When a press platen closes on a heater, a shock absorber on the platen must be met by a fixed post on the heater's carriage. That post is your part.

Measure from the mounting face. The carriage offers an M20 x 1.5 thread there, in an aluminium plate at least 25 mm thick, with another part lying flat on the plate's far side. The absorber's plunger has a flat steel head, 16 mm across, and must be met 115 mm out from the mounting face, on the thread's axis. The push is up to 3 kN along the axis, once per weld cycle.

The post has to be removable by hand tools. Air is dry and warm from the heater. Each machine has four; plan for 160 a year.

The load is a repeated axial push, steel on steel, so I turn the post from C45 bar and blacken it. C45 gives a firmer end face than mild steel.

Total length from the seat is 115 mm, as the absorber requires. The body is 25 mm in diameter, which gives a shoulder round the M20 stud to seat on the aluminium. The last 30 mm is turned down to 12 mm. Its end, chamfered to 9.4 mm, carries 3,000/69 = 43 MPa.

The stud is 24 mm long, so it stays 1 mm inside the 25 mm plate and cannot lift the part behind it. A 3 mm relief at its root lets the shoulder pull down flat. A 5.5 mm cross hole through the thick part, 77 mm from the seat, takes a tommy bar.

The model, in OpenSCAD:

```openscad
// Striker.

$fn = 96;

STRIKER = 115;
EDGE = 0.5;
LEAD_IN = 1.3;
RELIEF = 3;
TIP_D = 12;

d = 25;        // diameter
length = STRIKER;
tip = 30;
size = 20;     // foot stud, diameter
reach = 24;    // foot stud, length

module piece() {
    shoulder = length - tip;

    rotate_extrude()
        polygon([
            // foot stud
            [0, -reach],
            [size / 2 - LEAD_IN, -reach],
            [size / 2, -reach + LEAD_IN],
            [size / 2, -RELIEF],
            [size / 2 - LEAD_IN, -RELIEF],
            [size / 2 - LEAD_IN, 0],
            // body
            [d / 2 - EDGE, 0],
            [d / 2, EDGE],
            [d / 2, shoulder - EDGE],
            [d / 2 - EDGE, shoulder],
            // tip
            [TIP_D / 2, shoulder],
            [TIP_D / 2, length - LEAD_IN],
            [TIP_D / 2 - LEAD_IN, length],
            [0, length]
        ]);
}

// for a tommy bar
module bar_hole() {
    translate([0, 0, length - tip - 8])
        rotate([0, 90, 0])
            cylinder(d = 5.5, h = 2 * d, center = true);
}

difference() {
    piece();
    bar_hole();
}
```
